- Carries the first tail servo of a swimming robot on the head's rear wall. The tail hangs on it.
- Datum: the tail joint's vertical axis at X 0, X aft; heights Z from the hull's reference line.
- Wall at X −41, in a pocket 23 mm wide from Z −38 to +25.5. M3 inserts at Y ±6, Z 20.5 and −33.5.
- Servo: case 40.5 × 20.2, reaching 27.5 below its ears; ear holes 48 × 10; underside of the ears at Z 6; case from X −30.4 to +10.1. Its lead leaves the foot at the rear end. It must slide in from the right.
- The next link pivots under the servo on a pin in line with the output, with an M4 stud 5 mm long.
- That link's post, flat and 21 mm wide, swings ±55° with its face 21 mm from the axis.
- Load: 10 N sideways, 215 mm behind the axis.
- Dry, under a rubber skin. Five a year.

Servo, pivot and wall must stay in line, so I make them one piece: a plate 3.2 mm thick on the wall, and a U-shaped cradle behind it, 21 mm wide and open at both sides.

The posts beside the case are 7.1 mm thick, which leaves 1.9 mm of metal between each M3 ear thread and the servo's window. The floor is 5 mm thick for the pin's thread, and a 22 × 12 mm slot lightens it. A relief 6.4 mm high along the foot lets the lead out sideways.

The cradle ends at X 17.5. With its rear corners rounded by 6 mm it reaches 18.4 mm from the axis, so the swinging post clears it by 2.6 mm.

The push puts 10 × 256 = 2,560 N mm on the wall. If one end of the plate took it all in twist, it would see 2,560 / (0.3 × 21 × 3.2²) = 40 MPa, far below the yield of 6061-T6. The part is milled from solid.

CAD program (CadQuery, mm):

```python
"""Root cradle."""

import cadquery as cq

SERVO_L = 40.5
SERVO_AX = 10.1
SERVO_MID = SERVO_AX - SERVO_L / 2
LARGE_DOWN, LOW_DOWN = 27.5, 16
EAR_PITCH = (48, 10)
SERVO_PLAY = 0.3
EAR_HOLES = [(SERVO_MID + i * EAR_PITCH[0] / 2, j * EAR_PITCH[1] / 2) for i in (-1, 1) for j in (-1, 1)]
TAIL_X = 215
TAIL_SERVOS = [(6, LARGE_DOWN), (3, LOW_DOWN), (3, LOW_DOWN)]  # height of the ears, depth of the case
FRAME_W, FRAME_R, FLOOR_T, FLOOR_GAP = 21, 3.2, 5, 0.5
FLOOR_SLOT, FLOOR_SLOT_AT = (22, 12), -17  # it lightens the tail
CRADLE_END, LEAD_RELIEF = 17.5, 14.5  # from a joint's axis
CRADLE_R = 6
PIN_M = 4
ROOT_X, ROOT_T, ROOT_TOP, ROOT_BOTTOM = 174, 3.2, 24.5, -37
ROOT_SCREWS = [(y, z) for z in (20.5, -33.5) for y in (-6, 6)]
CLEAR = {1.4: 1.6, 1.6: 1.8, 2: 2.4, 2.5: 2.9, 3: 3.4}  # clearance holes by thread
CORE = {2: 1.6, 2.5: 2.05, 3: 2.5, 4: 3.3}  # tap drills
TAP_DEPTH, RUN_OUT = 6.5, 1  # M3 in aluminium; the drill goes further


def blind_thread(body, points, z, d, depth):
    """Cuts a tapped hole downward at the points, from height z."""
    places = cq.Workplane("XY", origin=(0, 0, z)).pushPoints(points)
    thread = places.circle(d / 2).extrude(-depth)
    core = places.circle(CORE[d] / 2).extrude(-(depth + RUN_OUT))
    return body.cut(thread).cut(core)


def floor_of(k):
    """Top and underside of the floor under tail servo k."""
    ears, down = TAIL_SERVOS[k]
    return ears - down - FLOOR_GAP, ears - down - FLOOR_GAP - FLOOR_T


k = 0
ears, (floor, under) = TAIL_SERVOS[k][0], floor_of(k)
front, back = ROOT_X - TAIL_X, ROOT_X - TAIL_X + ROOT_T
ahead = [(back, ROOT_TOP), (front, ROOT_TOP), (front, ROOT_BOTTOM), (back, ROOT_BOTTOM)]
behind = [(back, under), (CRADLE_END, under), (CRADLE_END, ears), (back, ears)]

frame = (
    cq.Workplane("XZ")
    .polyline(ahead + behind)
    .close()
    .extrude(FRAME_W / 2, both=True)
    .edges(cq.selectors.NearestToPointSelector((back, 0, under)))
    .fillet(FRAME_R)
    .edges(cq.selectors.NearestToPointSelector((CRADLE_END, 0, under)))
    .fillet(FLOOR_T)
)

window = SERVO_L + 2 * SERVO_PLAY
frame = frame.cut(
    cq.Workplane("XZ")
    .center(SERVO_MID, floor + FRAME_R + 25)
    .rect(window, 50)
    .extrude(FRAME_W, both=True)
)
start = SERVO_MID - window / 2 - 1.8
frame = frame.cut(  # clears the case's corners, and lets the lead out sideways
    cq.Workplane("XZ")
    .center((start + LEAD_RELIEF) / 2, floor + FRAME_R)
    .slot2D(LEAD_RELIEF - start, 2 * FRAME_R)
    .extrude(FRAME_W, both=True)
)

# round corners of the cradle
frame = frame.intersect(
    cq.Workplane("XY", origin=(front, 0, ROOT_BOTTOM))
    .box(CRADLE_END - front, FRAME_W, ROOT_TOP - ROOT_BOTTOM, centered=(False, True, False))
    .edges("|Z and >X")
    .fillet(CRADLE_R)
)

frame = blind_thread(frame, EAR_HOLES, ears, 3, TAP_DEPTH)

floor_plane = cq.Workplane("XY", origin=(0, 0, under))
frame = frame.cut(floor_plane.circle(PIN_M / 2).extrude(FLOOR_T))  # M4 for the idler pin
frame = frame.cut(floor_plane.pushPoints([(FLOOR_SLOT_AT, 0)]).slot2D(*FLOOR_SLOT).extrude(FLOOR_T))

frame = frame.cut(
    cq.Workplane("YZ", origin=(front, 0, 0))
    .pushPoints(ROOT_SCREWS)
    .circle(CLEAR[3] / 2)
    .extrude(ROOT_T)
)

result = frame
```
